This frame tops the lift-out filter of a pool robot and carries a clear window. Positions: sideways and forward from the robot's middle, up or down from the filter box's top face.

- Box: mouth ±133 sideways, 90 to 143 forward; 3.5 screws from below at ±142, 102 and 146 forward.
- Carrying bail: 5 mm pivots at 129 forward, 10 up, from 158.5 outward, inserted from below; 25 N each. Folded, it lies round the frame from 120 forward on, its opening ±166.5 sideways there, ±162 at 174, and 181 forward in the middle; it clicks under an edge at ±162, 159 forward, 12 down.
- Filter door: closes rearward under the frame. Its lugs, from ±43 to ±50 sideways, reach to 22 down, front face 148 forward. Hold them shut; two fingers must release them.
- Chassis rim: 19 down at 120 forward, falling 10 degrees forward, its front wall up to 15 down between ±128. Its top runs from ±143 to ±153 sideways, beyond 155 forward only to ±146; the front wall stands 166 to 169 forward. Close the gap, or the pump draws past the filter.
- Window: 2.6 mm thick, curved like the robot's skin, glued in; a 4 mm vent in the middle, 89 forward.
- Shell: fixed, beside the frame from 79 to 120 forward; its opening narrows from ±169.3 to ±165.9.
- Middle cover: ends 79 forward. Two 8 mm screw heads stand out of it to 82 forward, at ±150.5, 15 up.

Sun and chlorine; 40,000 a year.

Seven neighbours meet here, and one ASA moulding serves them all without loose springs or latches.

The frame is a shallow tray with a 2.6 mm floor. A collar round the mouth and a rebate in the outer wall carry the window. The bail's pivots enter pockets that open downward, so lifting presses them against solid plastic. Screw bosses beside the pockets take the caps that shut them in.

Below, a skirt follows the chassis rim with a gap of 0.2 mm, which closes the suction chamber without rubbing. Two short legs give the bail its edge to click under.

Two blades, 12 mm wide and 2 mm thick, hold the door's lugs. They are skewed by 10 degrees: the closing door cams them aside, a load draws them deeper, and finger and thumb pinch them open. All of it is drawn up and down, so the mould needs no slides.

Bent aside by 1.5 mm, 22 mm down, the blades strain by about 0.9% at the root (1.5 x 2 x 1.5 / 22²). A sharp corner there can double that, too much for ASA that is bent at every emptying. So each root has a radius of 1 mm along both broad sides. That is half the blade's thickness and adds only about a fifth: 0.9 x 1.2 = 1.1%, a third of the strain at which ASA yields.

CAD program (CadQuery, mm):

```python
"""Lid frame, drawn in its place in the robot: z = 0 is the pool's floor, the filter box's top face lies at z = 231, and -y leads forward. The filter box is called the cage here."""

import math
import cadquery as cq

WALL = 2.6  # covers
DRAFT = 1
FINE_DRAFT = 0.6  # bores, ribs and deep walls
SHUT_DRAFT = 3  # where the mould's halves shut on each other
ROOT_R = 1.2
GATE_ROOM = 0.6  # for the scar of a gate
SEAM = 0.3
FAR = 300  # beyond every piece
SMALL_PILOT = 2.8
SMALL_BOSS = 7.4
HULL_HALF, HULL_TAPER = 202, 29
HULL_TOP, HULL_FALL = 272, 28
HULL_BOTTOM, HULL_RISE = 109, 24
HULL_END, HULL_STEP = 210, 35
CROWN_R, SHOULDER_R, BILGE_R = 1200, 42, 30
MID_Y = 79  # seam between the middle covers and the two ends
STEP_Y = 120  # where the bail ends
DECK_Z, DECK_SLOPE = 215, 10  # seam under the bail, at STEP_Y
DECK_WALL = 3
LIP_Y = 73
LIP_SCREW_X = 150.5
LIP_SCREW_Z = 246
TUB_X = 144
WELL_Y = 168.5
COAMING = [(141, 202), (128, 216)]  # half of what the chassis' front wall rises over its rim
JAMB_Z, SKIRT_GAP = 234.5, 0.2
CAGE_HALF = 136.5
CAGE_WALL = 2.4
CAGE_TOP = 231
CAGE_TOP_IN = 88
DOOR_Y = 148
DOOR_TOP = 203
CATCH_X = 45
CATCH_W = 12
CATCH_T = 2
CATCH_SKEW = 10
CATCH_ROOT_R = 1  # half the blade's thickness, for it bends there
CAGE_SCREW_X, CAGE_SCREWS_Y = 142, (102, 146)
LID_BACK_HALF, LID_FRONT_HALF, LID_CORNER_Y, LID_FRONT_Y, LID_EDGE = 169, 161, 174, 180, 2.2
LID_BAND, LID_NOTCH_X, LID_VENT_D, LID_VENT_Y = 11, 104, 4, 88.7
WINDOW_GATE = 14
PIVOT_Y, PIVOT_Z, PIVOT_D, PIVOT_END = 129, 241, 5, 158.5
PIVOT_SCREW = (160.3, 137.5)
DETENT_Y = 159
DETENT_W = 10
DETENT_LEG = 12


def tan(degrees):
    return math.tan(math.radians(degrees))


def outline(points):
    """A closed wire through corners (u, v) or (u, v, radius)."""
    ends = []
    for before, corner, after in zip(points[-1:] + points[:-1], points, points[1:] + points[:1]):
        at, r = cq.Vector(*corner[:2]), corner[2] if len(corner) > 2 else 0
        a, b = (cq.Vector(*before[:2]) - at).normalized(), (cq.Vector(*after[:2]) - at).normalized()
        half = math.acos(max(-1, min(1, a.dot(b)))) / 2
        ends.append([at + a * (r / math.tan(half)), at + (a + b).normalized() * (r / math.sin(half) - r), at + b * (r / math.tan(half))] if r else [at])
    edges = []
    for here, there in zip(ends, ends[1:] + ends[:1]):
        edges += [cq.Edge.makeThreePointArc(*here)] if len(here) > 1 else []
        edges.append(cq.Edge.makeLine(here[-1], there[0]))
    return cq.Wire.assembleEdges(edges)


def grown(points, by):
    """The same corners, with every side moved outward."""
    hand = math.copysign(1, sum(a[0] * b[1] - a[1] * b[0] for a, b in zip(points, points[1:] + points[:1])))
    moved = []
    for before, corner, after in zip(points[-1:] + points[:-1], points, points[1:] + points[:1]):
        at = cq.Vector(*corner[:2])
        a, b = (at - cq.Vector(*before[:2])).normalized(), (cq.Vector(*after[:2]) - at).normalized()
        at = at + cq.Vector(a.y + b.y, -a.x - b.x) * (hand * by / (1 + a.dot(b)))
        r = corner[2] if len(corner) > 2 else 0
        moved.append((at.x, at.y, r and max(r + by * hand * math.copysign(1, a.cross(b).z), 0.4)))
    return moved


def oblong(u0, u1, v0, v1, r=0):
    return [(u0, v0, r), (u1, v0, r), (u1, v1, r), (u0, v1, r)]


def mirrored(half):
    """A whole outline from its half at u > 0."""
    return half + [(-p[0], *p[1:]) for p in half[::-1] if p[0]]


def prism(plane, points, start, end, draft=0):
    """The outline at height start over the plane, drawn to height end and narrowing by the draft."""
    plane = cq.Workplane(plane).plane
    first = outline(points).moved(plane.location * cq.Location((0, 0, start)))
    if not draft:
        return cq.Workplane(obj=cq.Solid.extrudeLinear(first, [], plane.zDir * (end - start)))
    last = outline(grown(points, -abs(end - start) * tan(draft))).moved(plane.location * cq.Location((0, 0, end)))
    return cq.Workplane(obj=cq.Solid.makeLoft([first, last], True))


def rods(d, points, start, end, draft):
    """Round bosses or holes of diameter d at height start, narrowing by the draft toward height end."""
    rod = cq.Solid.makeCone(d / 2, d / 2 - (end - start) * tan(draft), end - start, cq.Vector(0, 0, start))
    return cq.Workplane(obj=cq.Compound.makeCompound([rod.translate(cq.Vector(x, y, 0)) for x, y in points]))


def edges_at(level, half=FAR, front=-FAR, back=FAR):
    """Selects the edges centred at that height, within half of the middle and between front and back."""
    return cq.selectors.BoxSelector((-half, front, level - 0.1), (half, back, level + 0.1))


def arched(y, half, top, bottom, top_bow, bottom_bow, top_r, bottom_r):
    """A section across the body: bowed top and bottom, upright sides, round corners."""
    bows = []
    for way, crown, bow, r in ((1, top, top_bow, top_r), (-1, bottom, bottom_bow, bottom_r)):
        big = (half**2 + bow**2) / 2 / bow
        lean = math.asin((half - r) / (big - r))
        z = crown - way * (big - (big - r) * math.cos(lean))
        corner = [cq.Vector(way * (half - r + r * math.sin(a)), y, z + way * r * math.cos(a)) for a in (math.pi / 2, math.pi / 4 + lean / 2, lean)]
        bows.append([*corner, cq.Vector(0, y, crown), *(cq.Vector(-p.x, y, p.z) for p in corner[::-1])])
    edges = []
    for here, there in (bows, bows[::-1]):
        edges += [cq.Edge.makeThreePointArc(*here[k:k + 3]) for k in (0, 2, 4)] + [cq.Edge.makeLine(here[-1], there[0])]
    return cq.Wire.assembleEdges(edges)


def hull(inset=0):
    """The upper body as one solid; inset gives the room inside a wall of that thickness."""
    sections = []
    for y in range(-HULL_END, HULL_END + 1, HULL_STEP):
        s = abs(y) / HULL_END
        half = HULL_HALF - HULL_TAPER * s**2 - inset
        sections.append(arched(y, half, HULL_TOP - HULL_FALL * s**2 - inset, HULL_BOTTOM + HULL_RISE * s**6 + inset * (1 + 0.2 * s**6),
                               half**2 / 2 / CROWN_R, 2 + 14 * s**4, SHOULDER_R - inset, BILGE_R + 12 * s**5 - inset))
    return cq.Workplane(obj=cq.Solid.makeLoft(sections))


def crown_z(x, y):
    return HULL_TOP - HULL_FALL * (y / HULL_END) ** 2 - x**2 / 2 / CROWN_R


def deck_z(y):
    return DECK_Z - (abs(y) - STEP_Y) * tan(DECK_SLOPE)


def lid_plan(grow=0):
    """The lid from above, with its bowed front edge."""
    return grown(mirrored([(LID_BACK_HALF, -MID_Y - SEAM, 5), (LID_FRONT_HALF, -LID_CORNER_Y, 7), (0, -LID_FRONT_Y - 5, 2200)]), grow)


LID_SIDE = cq.Vector(LID_BACK_HALF - LID_FRONT_HALF, LID_CORNER_Y - MID_Y - SEAM).normalized()
DETENT_PLANE = cq.Plane(
    origin=cq.Vector(LID_FRONT_HALF, -LID_CORNER_Y, CAGE_TOP - DETENT_LEG) + LID_SIDE * (LID_CORNER_Y - DETENT_Y),
    xDir=(LID_SIDE.y, -LID_SIDE.x, 0),
    normal=(0, 0, 1),
)  # on the lower edge of the frame's leg
CAGE_SCREWS = [(side * CAGE_SCREW_X, -y) for side in (-1, 1) for y in CAGE_SCREWS_Y]
PIVOT_SCREWS = [(side * PIVOT_SCREW[0], -PIVOT_SCREW[1]) for side in (-1, 1)]
POCKET_R = PIVOT_D / 2 + 0.2
HEADER_Y = DOOR_Y - CAGE_WALL - 0.1  # the cage's front over the door
CAGE_MOUTH = oblong(CAGE_WALL + 1 - CAGE_HALF, CAGE_HALF - CAGE_WALL - 1, CAGE_WALL - HEADER_Y, -CAGE_TOP_IN - CAGE_WALL, 4)


def lid_recesses():
    """What opens from below: the back wall under its band, room for the screw heads behind it, and the pockets of the bail's pivots."""
    back, half, r = -MID_Y - SEAM, TUB_X - 3, POCKET_R
    low, high, notch = (crown_z(x, MID_Y) - LID_BAND for x in (half, 0, LID_NOTCH_X))
    lean = tan(SHUT_DRAFT)
    notches = (
        prism("XZ", mirrored([(4 + 10 * lean, notch - 5), (4, notch + 5, 1.5)]), MID_Y - 5, MID_Y + 5)
        .translate((LID_NOTCH_X, 0, 0))
        .mirror("YZ", union=True)
    )
    band = (
        prism("XZ", mirrored([(half, CAGE_TOP - 1), (half - (low - CAGE_TOP + 1) * lean, low), (0, 2 * high - low, 1100)]), MID_Y - 5, MID_Y + 5)
        .union(notches)
        .intersect(prism("XY", oblong(-FAR, FAR, back - 1.8, 0), CAGE_TOP - 1, 270, FINE_DRAFT))
    )
    heads = prism("XY", oblong(LIP_SCREW_X - 5.5, LIP_SCREW_X + 5.5, back - LID_EDGE - 5, 6 - MID_Y, 2.5), CAGE_TOP - 1, LIP_SCREW_Z + 5, SHUT_DRAFT)
    pocket = (
        prism("YZ", mirrored([(r + (PIVOT_Z - CAGE_TOP + 1) * lean, CAGE_TOP - 1), (r - r * lean, PIVOT_Z + r, r - 0.2)]), PIVOT_END - 1, LID_BACK_HALF)
        .translate((0, -PIVOT_Y, 0))
        .intersect(prism("XY", oblong(PIVOT_END - 0.35, FAR, -FAR, 0), CAGE_TOP - 1, 250, FINE_DRAFT))
    )
    outside = prism("XY", lid_plan(3.5), CAGE_TOP - 2, 270, SHUT_DRAFT)
    return band.union(heads.union(pocket).mirror("YZ", union=True)).intersect(outside)


def door_catch():
    """A blade that stands in front of the door's lug. It is skewed, so that the closing door cams it aside and a load draws it deeper; finger and thumb pinch the pair to open."""
    rear, nose_x = -DOOR_Y + 0.1, CATCH_X - CATCH_W * tan(CATCH_SKEW)
    return prism("XY", [(CATCH_X, rear), (CATCH_X - CATCH_T, rear), (nose_x - CATCH_T, rear - CATCH_W), (nose_x, rear - CATCH_W)], CAGE_TOP + 1, DOOR_TOP + 1, FINE_DRAFT)


def lid_skirt():
    """It follows the chassis' rim, SKIRT_GAP above it, and closes the suction chamber, so that the pump draws through the filter."""
    wall_x, bulge, front = TUB_X + 0.9, CAGE_SCREW_X + 7.6, CAGE_SCREWS_Y[1] + 8
    plan = mirrored([(wall_x, -60), (wall_x, -84.6), (bulge, -87.5), (bulge, -front), (wall_x, -front - 3), (wall_x, 0.6 - WELL_Y, 3.4)])
    return (
        prism("XY", plan, CAGE_TOP + 1, 200, 0.5)
        .cut(prism("XY", grown(plan, -CAGE_WALL), CAGE_TOP + 1, 200, -0.5))
        .intersect(prism("XY", oblong(-FAR, FAR, -FAR, -MID_Y - SEAM - 0.05), CAGE_TOP + 2, 199, FINE_DRAFT))
        .intersect(over_rim(SKIRT_GAP))
        .cut(coaming(SKIRT_GAP))
    )


def over_rim(lift=0):
    """All that lies over the chassis' rim, which falls toward the robot's ends and rises in its middle."""
    edge, jamb, roof = LIP_Y - SEAM, MID_Y - 0.1, crown_z(TUB_X + 2.3, LIP_Y) - WALL - SEAM
    rim = [(FAR, FAR + 50), (FAR, deck_z(FAR) - DECK_WALL), (jamb, deck_z(jamb) - DECK_WALL), (jamb - 0.2, JAMB_Z), (edge + 0.2, JAMB_Z), (edge - 0.1, roof), (0, roof + 6.7, 760)]
    return prism("YZ", mirrored([(y, z + lift, *r) for y, z, *r in rim]), -FAR, FAR)


def coaming(grow=0):
    return prism("XZ", grown(mirrored(COAMING), grow), WELL_Y - 6, WELL_Y + 6)


floor = CAGE_TOP + WALL
frame = (
    prism("XY", lid_plan(), CAGE_TOP, 275, 0.5)
    .cut(prism("XY", lid_plan(-LID_EDGE - 2), floor, 280, -0.5))
    .union(prism("XY", grown(CAGE_MOUTH, WALL), floor - 1, 275, 0.5))  # collar round the cage's mouth
    .edges(edges_at(floor))
    .fillet(ROOT_R)
    .intersect(hull(-0.2))
)

# the window lies in it and on the collar
rebate = prism("XY", lid_plan(-LID_EDGE), CAGE_TOP, 280).cut(hull(WALL - 0.5))
frame = frame.cut(rebate)

pivot_blocks = prism("XY", oblong(PIVOT_END - 2.6, LID_FRONT_HALF + 2, -PIVOT_Y - 5.2, -PIVOT_Y + 5.2, 1), floor - 1, 280, FINE_DRAFT).mirror("YZ", union=True)
bosses = (
    rods(SMALL_BOSS, CAGE_SCREWS + PIVOT_SCREWS, floor - 1, 280, FINE_DRAFT)
    .union(pivot_blocks)
    .intersect(hull(WALL - 0.3))
)
frame = frame.union(bosses)

frame = (
    frame.union(lid_skirt())
    .edges(edges_at(CAGE_TOP, TUB_X + 10, -WELL_Y, -CAGE_TOP_IN))
    .fillet(ROOT_R)
)
frame = (
    frame.union(door_catch().mirror("YZ", union=True))
    .edges(edges_at(CAGE_TOP, CATCH_X, 2 - DOOR_Y - CATCH_W, -DOOR_Y - 2))  # along the broad sides of the blades' roots
    .fillet(CATCH_ROOT_R)
)

leg = prism(DETENT_PLANE, oblong(-3.4, -0.03, -DETENT_W / 2, DETENT_W / 2), DETENT_LEG + 1, 0, FINE_DRAFT)  # for the bail's detent
frame = frame.union(leg.mirror("YZ", union=True))
# holds the cage's back against the pressure
frame = frame.union(prism("XY", oblong(6 - CAGE_HALF, CAGE_HALF - 6, 0.9 - CAGE_TOP_IN, 2.9 - CAGE_TOP_IN), CAGE_TOP + 1, CAGE_TOP - 4, FINE_DRAFT))

vent = prism("XY", oblong(-LID_VENT_D, LID_VENT_D, -LID_VENT_Y - 3, -LID_VENT_Y + 3), crown_z(0, LID_VENT_Y) - 5, 280, -DRAFT)
edge = MID_Y + SEAM + LID_EDGE  # a pocket in the rebate takes the scar of the window's gate
scar = prism("XY", oblong(-WINDOW_GATE / 2 - 1.5, WINDOW_GATE / 2 + 1.5, -edge - 1, GATE_ROOM - edge, 0.5), crown_z(0, edge) - WALL, 280, -DRAFT)
frame = (
    frame.cut(prism("XY", CAGE_MOUTH, CAGE_TOP - 1, 280, -0.5))
    .cut(vent)
    .cut(scar)
    .cut(lid_recesses())
    .cut(rods(SMALL_PILOT - 0.1, CAGE_SCREWS + PIVOT_SCREWS, CAGE_TOP - 2, 270, -FINE_DRAFT))
)

result = frame
```
